Needed: the arm's half of a folding joint on a spraying drone, 8,000 a year. Distances run outward from the joint face, along the arm's axis.

- Frame: an upright 8 mm pin at 0, 34 mm beside the axis, in a fork 41.2 high. Two bushes, 10 outside and 9.5 long, have flanges 15 across and 1 thick. A half-round tongue, 40 long, fills the side away from the pin.
- Locking sleeve: bore 49 from 12 to 21, then a cone down to 45.6 at 40, which must press on the tongue only, and an M45 × 3 thread from 46 to 58. With wear it moves up to 3 mm inward.
- Arm tube: 40 outside, 37 inside, starting at 60, never removed. It has 4.2 mm holes above and below at 67, for two 4 mm pins.
- An 11 mm cable and an 8 mm hose run through and slide as the arm folds 133°.
- Load: 190 N upward, 579 mm out.
- Outdoors, with crop chemicals.

The joint face takes 190 N × 0.579 m = 110 N m, through a shape with a knuckle, a half shell and a hollow core. I die cast it in A380, then turn, thread, mill and ream only the faces that fit something. Bare A380 corrodes in crop chemicals, so after machining it gets a conversion coat, and paint wherever nothing fits.

The knuckle is 39 high; with two 1 mm flanges it leaves 0.2 mm in the fork. Its web ends at 9 mm, where a worn sleeve may arrive. The half shell's flat is milled to meet the tongue. A 48.9 mm land guides the sleeve's mouth, and behind it the surface drops to 45 so that the sleeve's cone can bear on the tongue alone.

A spigot 36.7 across and 58 long is glued into the tube with a 0.15 mm gap and pinned. At its root it sees 98.6 N m, or 33 MPa. The bore narrows from 36 to 29 mm and has a rounded mouth for cable and hose. They slide over its far end too, at 118, where a sharp edge would chafe them at every fold: that edge gets a 1 mm radius as the spigot is turned, which the 1.5 mm wide end face has room for. The knuckle is the weak spot: I estimate 114 MPa there, to be fatigue tested.

The part in CadQuery (millimetres):

```python
"""Hinge."""

import math
import cadquery as cq

PIN_Y = 34  # the hinge pin stands beside the arm
DRAFT = 2  # degrees, on the casting's outside
STOCK = 0.5  # left on cast faces that are machined
BARREL_D = 48
BELL_MOUTH = 3
END_ROUND = 1  # on the bore's far edge, where harness and hose slide too
KNUCKLE_R = 9
KNUCKLE_H = 39
BUSH_D = 10
TUBE_D = 40
TUBE_WALL = 1.5
TUBE_START = 60
TONGUE_L, JOINT_PLAY = 40, 0.1
SLEEVE_START = 12
THREAD_D = 45
THREAD_START = 46
THREAD_RELIEF = 41
TAKE_UP = 3
LAND = (10, 18)
LOCK_D = 49
LOCK_PLAY = 0.1
CONE_START = LAND[1] + TAKE_UP
HINGE_L, HINGE_BORE, GLUE = 118, 29, 0.15
TUBE_PIN_X = 67
TUBE_PIN_D = 4


def tan(degrees):
    return math.tan(math.radians(degrees))


def turn(corners):
    """Revolves a half section: corners are (radius, place along the axis)."""
    return cq.Workplane("XZ").polyline([(s, r) for r, s in corners]).close().revolve(360, (0, 0, 0), (1, 0, 0))


def post(d, height):
    """A round boss with draft both ways from the parting."""
    narrow = d / 2 - height / 2 * tan(DRAFT)
    return (
        cq.Workplane("XZ")
        .polyline([(0, -height / 2), (narrow, -height / 2), (d / 2, 0), (narrow, height / 2), (0, height / 2)])
        .close()
        .revolve(360, (0, 0, 0), (0, 1, 0))
    )


def bell_mouth(x, bore, way):
    """Rounds the edge of a bore that ends at x and runs on this way, for harness and hose to slide over."""
    inner, outer = bore / 2, bore / 2 + BELL_MOUTH
    bend = BELL_MOUTH * math.sqrt(0.5)
    return (
        cq.Workplane("XY")
        .moveTo(x, 0)
        .lineTo(x + way * BELL_MOUTH, 0)
        .lineTo(x + way * BELL_MOUTH, inner)
        .threePointArc((x + way * (BELL_MOUTH - bend), outer - bend), (x, outer))
        .close()
        .revolve(360, (0, 0, 0), (1, 0, 0))
    )


def hinge_profile():
    """Outside of the hinge, from the joint face: barrel, land, a waist that the sleeve's cone never touches, relief, thread, spigot."""
    spigot, land, crest, ring = TUBE_D / 2 - TUBE_WALL - GLUE, (LOCK_D - LOCK_PLAY) / 2, THREAD_D / 2, TONGUE_L + 1
    shell = [(BARREL_D / 2, 0), (BARREL_D / 2, LAND[0] - land + BARREL_D / 2), (land, LAND[0]), (land, LAND[1]), (crest, CONE_START)]
    return [*shell, (crest, ring), (THREAD_RELIEF / 2, ring), (THREAD_RELIEF / 2, THREAD_START), (crest, THREAD_START), (crest, TUBE_START - 1.5), (crest - 1.5, TUBE_START), (spigot, TUBE_START), (spigot, HINGE_L - 1), (spigot - 1, HINGE_L)]


def hinge_way(beyond=1):
    return [(0, -beyond), (HINGE_BORE / 2 + 3.5, -beyond), (HINGE_BORE / 2 + 3.5, 0), (HINGE_BORE / 2, TUBE_START), (HINGE_BORE / 2 + 1.4, HINGE_L + STOCK), (HINGE_BORE / 2 + 1.4, HINGE_L + beyond), (0, HINGE_L + beyond)]


# the joint takes half of the barrel away
joint = (
    cq.Workplane("YZ", origin=(TONGUE_L + JOINT_PLAY, 0, 0))
    .center(-LOCK_D / 2, 0)
    .rect(LOCK_D, 2 * LOCK_D)
    .extrude(-LOCK_D)
)

web = (
    cq.Workplane("XY")
    .polyline([(0.8, 8), (SLEEVE_START - TAKE_UP, 8), (SLEEVE_START - TAKE_UP, PIN_Y - 8), (KNUCKLE_R - 1, PIN_Y), (0.8, PIN_Y)])
    .close()
    .extrude(KNUCKLE_H / 2, both=True, taper=DRAFT)
)

bush_hole = cq.Workplane("XY", origin=(0, PIN_Y, KNUCKLE_H / 2)).circle(BUSH_D / 2).extrude(-KNUCKLE_H)
tube_pin_hole = cq.Workplane("XY", origin=(TUBE_PIN_X, 0, TUBE_D / 2)).circle((TUBE_PIN_D - 0.02) / 2).extrude(-TUBE_D)

hinge = (
    turn([(0, 0), *hinge_profile(), (0, HINGE_L)])
    .cut(joint)
    .union(web)
    .union(post(2 * KNUCKLE_R, KNUCKLE_H).translate((0, PIN_Y, 0)))
    .cut(turn(hinge_way()))
    .cut(bell_mouth(0, HINGE_BORE + 6.4, 1))
    .cut(bush_hole)
    .cut(tube_pin_hole)
)
hinge = hinge.faces(">X").edges(cq.selectors.RadiusNthSelector(0)).fillet(END_ROUND)  # turned with the end face

result = hinge
```
